- Carries the push of a breaker's handle to the pawl of its switching mechanism, turning freely at both ends.
- Datum: the handle's mid-plane; distances below are measured from it toward the link's side.
- Handle: 8.2 mm wide, so its face is at 4.1; a 1.7 mm hole runs right through.
- Pawl: from 2.5 to 4.1, with a 1.7 mm hole.
- Hole centres: 16.8 mm apart, axes parallel.
- Carrier plate: moves just behind the pawl, its face at 2.4.
- Case: a rib at 6.55 keeps the link from coming out.
- Load: about 25 N of push, while the handle swings 92° and passes over centre.
- Sealed for life in the breaker, without service.
- Quantity: 60,000 a year.

Two parallel holes and a push of 25 N call for no more than a staple of 1.5 mm wire. Its bent ends serve as the pivot pins, so no rivets or clips are needed, and a wire-bending machine makes it in two bends.

The back of the staple runs 5.65 mm from the mid-plane. That leaves 0.8 mm to the handle's face and 0.15 mm to the rib that keeps it in.

The legs differ. The pawl's leg is 3.1 mm long and ends flush in the pawl, 0.15 mm short of the carrier plate; a longer one would rub there. The handle's leg is 8.5 mm long and sits about 7 mm deep, which stops the link from tipping under its offset load.

That offset also bends the wire: 25 N × 2.35 mm = 59 Nmm, over a section modulus of 0.33 mm³, gives about 180 MPa. Hard-drawn 304 bears this with ample margin and needs no plating that would wear off in the holes. The bends have a 2 mm radius at the wire's centre.

The part in build123d (millimetres):

```python
"""Link. Wire staple from the handle to the pawl.
Origin where the centre lines of the back and the handle's leg meet, 5.65 from the handle's mid-plane;
x runs to the pawl's leg, y along the legs toward that mid-plane"""

from math import cos, dist, radians, sin
from build123d import *

HUB = (8.5, 60.5)
PIVOT, CRANK, CRANK_OFF, TOGGLE, TOGGLE_OFF = (-8.5, 43), 4.6, 128, 10, 80
LINK_WIRE = 1.5
LINK_BEND = 2
LINK_LEGS = (8.5, 3.1)
Y = Plane.XZ


def polar(radius, angle, about=(0, 0)):
    return about[0] + radius * cos(radians(angle)), about[1] + radius * sin(radians(angle))


LINK_FROM = polar(CRANK, CRANK_OFF, HUB)
LINK_TO = polar(TOGGLE, TOGGLE_OFF, PIVOT)
LINK_SPAN = dist(LINK_FROM, LINK_TO)

with BuildPart() as link:
    with BuildLine():
        FilletPolyline((0, LINK_LEGS[0]), (0, 0), (LINK_SPAN, 0), (LINK_SPAN, LINK_LEGS[1]), radius=LINK_BEND)
    with BuildSketch(Y.offset(-LINK_LEGS[0])):
        Circle(LINK_WIRE / 2)
    sweep()

result = link.part
```
